Fixed, current-carrying body of a spring contact, 13 A. Datum: the shoulder on which it sits in a plastic block.

- Block: hole 5.5 mm wide and 26 deep above the shoulder; hole 3.2 mm and 5.5 long below.
- Plunger inside: guide 4.25 mm, 6 long; nose 3.8 mm, 4.5 long. At rest its tip is 24 above the shoulder. It must be captive after loading from above.
- Behind it, a 4 mm ball, centre at 12.06 at rest, on a spring 3.3 mm outside and 9.5 long. The ball must stop after 4 mm of travel.
- The ball presses the plunger sideways on the bore with 2.3 N; current passes there.
- A stranded 2.1 mm² wire is soldered on before pressing in. The block is pressed cold, with no force on the plunger.
- Its sliding and soldered surfaces must not tarnish. 1,400 a year.

The plunger goes in from above and must stay in, so the rim is rolled over it. That needs a ductile brass: C260, turned from bar and gilt.

The bore is 4.3 mm down to 7.1 above the shoulder, then 3.5 mm to a floor at 1.0. The 4 mm ball lands on that step after its 4 mm. The rolled rim closes to 3.9 mm and holds the 4.25 mm guide by 0.17 mm a side. Its wall is only 0.35 mm, thin enough to roll. An outer shoulder 0.5 mm below it takes the pressing tool.

The 5.4 mm body leaves 0.55 mm of wall: 8.4 mm², or 1.6 A/mm². The stem is 3.24 mm with a 3.28 barb, and an undercut above lets the plastic spring back. A 3 mm tail has a 2.3 × 3.5 solder cup. A 1.5 mm cross hole near the floor lets the plating baths flow through.

The model, in CadQuery:

```python
"""Power barrel."""

from math import sqrt

import cadquery as cq

HOLE, SEAT, RECESS, BORE, NOSE, VENT = 5.5, 26, 2, 4.3, 3.8, 1.5
BALL, SPRING_HOLE, SPRING, SPRING_WIRE = 4, 3.5, 3.3, 0.4
SHANK, TAIL, CUP = 3.2, 3, 2.3
PRESS, BARB, UNDERCUT, UNDERCUT_WIDTH, LEAD_IN, STEM = 0.04, 0.08, 0.2, 1.1, 0.8, 5.5
RIM_PLAY = 0.1
BARREL_PLAY = 0.1
BARREL_FLOOR = 1
SPRING_FITTED = 9.5
RIM = 0.3
RIM_WALL = 0.35
RIM_NECK = 0.5
NOSE_LENGTH = 4.5
TRAVEL = 4
TAIL_OUT = 4.5
CUP_DEPTH = 3.5


def ball_over(hole):
    return sqrt(BALL ** 2 - hole ** 2) / 2


ball_z = BARREL_FLOOR + SPRING_FITTED + ball_over(SPRING - 2 * SPRING_WIRE)
stop_z = ball_z - TRAVEL - ball_over(SPRING_HOLE)
vent_z = BARREL_FLOOR + VENT


def drill(z, d, depth):
    return cq.Workplane("XY", origin=(0, 0, z)).circle(d / 2).extrude(-depth)


def turn(*profile):
    """Revolves a section of (diameter, z) points about z."""
    points = [(d / 2, z) for d, z in profile]
    return cq.Workplane("XZ").polyline(points).close().revolve(360, (0, 0, 0), (0, 1, 0))


def stem(length):
    """A contact below its shoulder: solder tail, press fit, barb, and the undercut into which the block's plastic springs back."""
    d, root = SHANK + PRESS, SHANK - UNDERCUT
    return [(0, -length - TAIL_OUT), (TAIL, -length - TAIL_OUT), (TAIL, -length), (d, LEAD_IN - length),
            (d, -UNDERCUT_WIDTH - LEAD_IN), (SHANK + BARB, -UNDERCUT_WIDTH), (root, -UNDERCUT_WIDTH), (root, 0)]


d, neck, rim = HOLE - BARREL_PLAY, BORE + 2 * RIM_WALL, SEAT - RECESS - NOSE_LENGTH
vent = cq.Workplane("XZ", origin=(0, 0, vent_z)).circle(VENT / 2).extrude(d, both=True)

barrel = (
    turn(*stem(STEM), (d, 0), (d, rim - RIM_NECK), (neck, rim - RIM_NECK), (neck, rim), (BORE, rim + RIM), (0, rim + RIM))
    .cut(drill(rim + RIM, NOSE + RIM_PLAY, RIM))
    .cut(drill(rim, BORE, rim - stop_z))
    .cut(drill(rim, SPRING_HOLE, rim - BARREL_FLOOR))
    .cut(drill(CUP_DEPTH - STEM - TAIL_OUT, CUP, CUP_DEPTH))
    .cut(vent)  # lets the plating baths through the bore
)

result = barrel
```
